A prosthetic foot needs a metal head that joins its plastic blade spring to the leg's receiver, which grips a male pyramid 16 mm across the flats at the top, 10.5 mm tall, with flanks of about 15°, on a dome of 25 mm radius, and tilts 7° each way. Measured down from the pyramid's top on the leg's axis, the blade's top is at 19 mm and its flat front stands 10 mm behind the axis, turning 22° forward at 60 mm with a 20 mm radius; two M8 bolts come through it from behind at 30 and 49 mm, and reach 14.7 mm past that face. The proof load is 2,240 N with about 300 N m at the blade, light weight matters, the foot is used in mud and water, and 1,500 a year don't pay for a forging die.

With no die, I cut it from aluminium 7075-T6 bar; steel would weigh nearly three times as much. The dome and the 41 mm barrel are turned, and the pyramid, seat and threads are milled. The flanks come out at 14°, to be tried in a receiver. Bare 7075 pits in mud and water, fastest beside stainless bolts, and a pit can start a fatigue crack, so I have the milled part anodised about 10 µm thick and sealed. A much thicker coat would itself cost fatigue strength. This one grows about 5 µm out of each face, which takes about 0.02 mm off the threads' pitch diameter and still leaves the M8 threads free.

The dome overhangs the blade and rests on its top, so that body weight doesn't hang on the bolts. The seat below it is about 45 mm long and follows the blade's knee with 18 mm radius, a little tighter than the blade's 20. Its lower edge starts 0.2 mm clear, and the bending blade rolls onto it instead of biting on a corner.

The sides are milled to 32.5 mm wide and run out in scallops under the dome. A slot-shaped recess in the front, with two dovetail grooves, takes a snap-in cap over the tapped holes. At the lower hole, about 13 mm of M8 thread is left behind it.

The part in CadQuery (millimetres):

```python
"""Adapter. X runs across the foot, y toward the heel and z up from the floor.
The leg's axis is at x = y = 0, and the pyramid's top at z = HEIGHT.
Aluminium 7075-T6, anodised about 10 µm thick and sealed after milling."""

import math
import cadquery as cq

THROUGH = 60  # a cut this long to each side passes through the whole foot
HEIGHT = 194

BOLT_D = 8
ADAPTER_BOLT_PITCH = 19
ADAPTER_BOLT_MID = 154.5
LEAD_IN = 0.4
BLADE_TOP = 175
BLADE_FRONT = 10
PYRAMID_W, PYRAMID_H, NECK_R = 16, 10.5, 2
PYRAMID_FLANK = 14
PYRAMID_TOP_D, PYRAMID_CORNER_D, PYRAMID_CORNER_H = 18.5, 20.5, 3
DOME_R, DOME_FLAT_D, ADAPTER_D, ADAPTER_W, ADAPTER_BOTTOM = 25, 23, 41, 32.5, 129.5
DOME_TOP = HEIGHT - PYRAMID_H
DOME_CENTRE = DOME_TOP - math.sqrt(DOME_R**2 - (DOME_FLAT_D / 2) ** 2)
DOME_RIM = DOME_CENTRE + math.sqrt(DOME_R**2 - (ADAPTER_D / 2) ** 2)
SCALLOP_R, SCALLOP_Z = 22, 162
ADAPTER_FACE = [(-23.5, 180), (-13.8, 165, 25), (-6.5, ADAPTER_BOTTOM, 16), (ADAPTER_D, ADAPTER_BOTTOM)]
SEAT_Z, SEAT_R, SEAT_LEAN = 133.7, 18, math.radians(26)
SEAT_END = (BLADE_FRONT - 10 * math.sin(SEAT_LEAN), SEAT_Z - 10 * math.cos(SEAT_LEAN))
ADAPTER_SEAT = [(BLADE_FRONT, BLADE_TOP), (BLADE_FRONT, SEAT_Z, SEAT_R), SEAT_END]
RECESS_W, RECESS_L, RECESS_TILT = 13, 45.5, math.radians(20)
RECESS = cq.Plane(
    origin=(0, -7.7, 156),
    xDir=(1, 0, 0),
    normal=(0, -math.cos(RECESS_TILT), -math.sin(RECESS_TILT)),
)
GROOVE_DEPTH, GROOVE_L, GROOVE_R = 1.6, 12, 5  # dovetail grooves at the recess's floor


def across(corners, *points):
    """What a side view and some further points enclose, drawn out to both sides,
    with the side view's corners rounded."""
    prism = (
        cq.Workplane("YZ", origin=(-THROUGH, 0, 0))
        .polyline([c[:2] for c in corners] + list(points))
        .close()
        .extrude(2 * THROUGH)
    )
    for y, z, radius in corners[1:-1]:
        prism = prism.edges(cq.selectors.NearestToPointSelector((0, y, z))).fillet(radius)
    return prism


def up_to(corners, z):
    """All that lies between a side view and the level z."""
    return across(corners, (corners[-1][0], z), (corners[0][0], z))


def seat_hole(diameter, depth, y, z):
    """A hole that runs forward from this place, with a lead-in."""
    r = diameter / 2
    return (
        cq.Workplane("XY", origin=(0, y, z))
        .polyline([(0, LEAD_IN), (0, -depth), (r, -depth), (r, -LEAD_IN), (r + 2 * LEAD_IN, LEAD_IN)])
        .close()
        .revolve(360, (0, 0, 0), (0, 1, 0))
    )


def adapter_body():
    """The turned dome and barrel, with the front face."""
    mid = (DOME_FLAT_D + ADAPTER_D) / 4
    return (
        cq.Workplane("XZ")
        .moveTo(0, ADAPTER_BOTTOM)
        .lineTo(0, DOME_TOP)
        .lineTo(DOME_FLAT_D / 2, DOME_TOP)
        .threePointArc((mid, DOME_CENTRE + math.sqrt(DOME_R**2 - mid**2)), (ADAPTER_D / 2, DOME_RIM))
        .lineTo(ADAPTER_D / 2, ADAPTER_BOTTOM)
        .close()
        .revolve(360, (0, 0, 0), (0, 1, 0))
        .intersect(up_to(ADAPTER_FACE, HEIGHT))
    )


def pyramid():
    neck = PYRAMID_W / 2 - PYRAMID_H * math.tan(math.radians(PYRAMID_FLANK))
    head = (
        cq.Workplane("XZ")
        .polyline([
            (0, DOME_TOP),
            (PYRAMID_CORNER_D / 2, DOME_TOP),
            (PYRAMID_CORNER_D / 2, HEIGHT - PYRAMID_CORNER_H),
            (PYRAMID_TOP_D / 2, HEIGHT),
            (0, HEIGHT),
        ])
        .close()
        .revolve(360, (0, 0, 0), (0, 1, 0))
    )
    half = [(PYRAMID_W / 2, HEIGHT), (neck, DOME_TOP), (DOME_R, DOME_TOP), (DOME_R, DOME_RIM)]
    flanks = (
        cq.Workplane("XZ", origin=(0, THROUGH, 0))
        .polyline(half + [(-x, z) for x, z in reversed(half)])
        .close()
        .extrude(2 * THROUGH)
        .edges(cq.selectors.BoxSelector((-neck - 1, -1, DOME_TOP - 1), (neck + 1, 1, DOME_TOP + 1)))
        .fillet(NECK_R)
    )
    return head.intersect(flanks).intersect(flanks.rotate((0, 0, 0), (0, 0, 1), 90))


adapter = adapter_body().union(pyramid())

# Flat sides that run out in scallops under the dome
scallop = (
    cq.Workplane("XZ")
    .moveTo(ADAPTER_W / 2, SCALLOP_Z - THROUGH)
    .lineTo(ADAPTER_W / 2, SCALLOP_Z)
    .threePointArc(
        (ADAPTER_W / 2 + SCALLOP_R, SCALLOP_Z + SCALLOP_R),
        (ADAPTER_W / 2 + 2 * SCALLOP_R, SCALLOP_Z),
    )
    .lineTo(ADAPTER_W / 2 + 2 * SCALLOP_R, SCALLOP_Z - THROUGH)
    .close()
    .extrude(THROUGH, both=True)
)
adapter = adapter.cut(scallop).cut(scallop.mirror("YZ"))

# The seat on the blade's face; the dome lies on its top
adapter = adapter.cut(across(ADAPTER_SEAT, (THROUGH, ADAPTER_SEAT[-1][1]), (THROUGH, BLADE_TOP)))

recess = cq.Workplane(RECESS).slot2D(RECESS_L, RECESS_W, 90).extrude(DOME_R)
groove = (
    cq.Sketch()
    .rect(RECESS_W + 2 * GROOVE_DEPTH, GROOVE_L + 2 * GROOVE_R)
    .vertices()
    .fillet(GROOVE_R)
)
grooves = cq.Workplane(RECESS).placeSketch(groove).extrude(GROOVE_DEPTH + LEAD_IN, taper=45)
adapter = adapter.cut(recess).cut(grooves)

# M8 threads
for side in (1, -1):
    adapter = adapter.cut(
        seat_hole(BOLT_D, THROUGH, BLADE_FRONT, ADAPTER_BOLT_MID + side * ADAPTER_BOLT_PITCH / 2)
    )

result = adapter
```
